- Protects a motion sensor on a small board while soft silicone is injected over it, and gives the mould something to hold the board down by.
- Datum: centre of the board's top face, z up.
- The board is 13 mm long and 11 mm wide. Flex circuits are soldered across its ends and leave the middle 8.2 mm of its length free.
- Sensor and small parts need a clear space of 6 × 8 mm, 1 mm high.
- The finished silicone surface is at z 3.5. A pin of the mould comes down on the axis and ends at z 3.1.
- It sees the injection's low pressure and the heat of the cure, then stays buried for life.
- 1,500 a year, ten to a product.

This is a lid that has to be strong only once, in the mould. It is 7.8 mm long, which leaves 0.2 mm to the flex circuit at each end, and 10 mm wide. A powder printer holds such a length to about ±0.3 mm, and even at 8.1 mm the cap goes between the circuits. With a length of 8 mm, a cap could come out at 8.3 mm, 0.1 mm more than its room, and stand on the flex circuits with its glue joint open to the silicone. The two end walls are 0.7 mm thick, which leaves the hollow long enough; side walls and roof are 0.8 mm thick. The hollow measures 6.4 × 8.4 × 1.2 mm, so nothing touches the sensor.

The roof is at z 2 and lies under 1.5 mm of silicone. From it a peg of 1.8 mm diameter rises to z 3.1, where the mould's pin lands. The force then goes through the roof and walls to the board's face and not through the sensor. A peg printed to that height is not true enough for this: with the same ±0.3 mm it can end at z 2.8, where the pin doesn't reach it and the board can lift, or at z 3.4, where the closing mould drives it into the roof. So it is printed up to z 3.5, which gives z 3.2 at the least, and, before the cap is glued on, filed flush in a pocket 3.1 mm deep, with the cap's rim on the pocket's floor. The peg's end shows as a small dot in the finished skin.

A 0.3 mm chamfer breaks the top edges. The cap is glued to the board, which closes the hollow against the silicone.

PA12 bears the cure, and a powder printer packs many such small pieces into one build.

The model, in CadQuery, with the peg as printed, up to z 3.5:

```python
"""Pod cap."""

import cadquery as cq

ON = (True, True, False)
LEAD_IN = 0.3
POD_H = 5.4
DIMPLE = 0.4
ISLAND_Z, ISLAND_T = 1.1, 0.8  # underside and thickness of the board; POD_H and ISLAND_Z count from the silicone's underside, 1.9 mm below the datum
ISLAND_TOP = ISLAND_Z + ISLAND_T
CAP_L, CAP_W, CAP_H, CAP_WALL, CAP_END, CAP_PEG = 7.8, 10, 2, 0.8, 0.7, 1.8  # the end walls are thinner, so that the cap fits between the flex circuits
PEG_SPARE = 0.4  # filed off before the cap is glued on


def make_pod_cap(hollow=True):
    """Keeps the silicone off the sensor. A pin of the mould lands on its peg, and holds the pod down in its pocket."""
    cap = (
        cq.Workplane("XY")
        .box(CAP_L, CAP_W, CAP_H, centered=ON)
        .faces(">Z")
        .edges()
        .chamfer(LEAD_IN)
    )
    peg = cq.Workplane("XY").circle(CAP_PEG / 2).extrude(POD_H - ISLAND_TOP - DIMPLE + PEG_SPARE)
    cap = cap.union(peg)
    if hollow:
        cap = cap.cut(
            cq.Workplane("XY").box(CAP_L - 2 * CAP_END, CAP_W - 2 * CAP_WALL, CAP_H - CAP_WALL, centered=ON)
        )
    return cap


result = make_pod_cap()
```
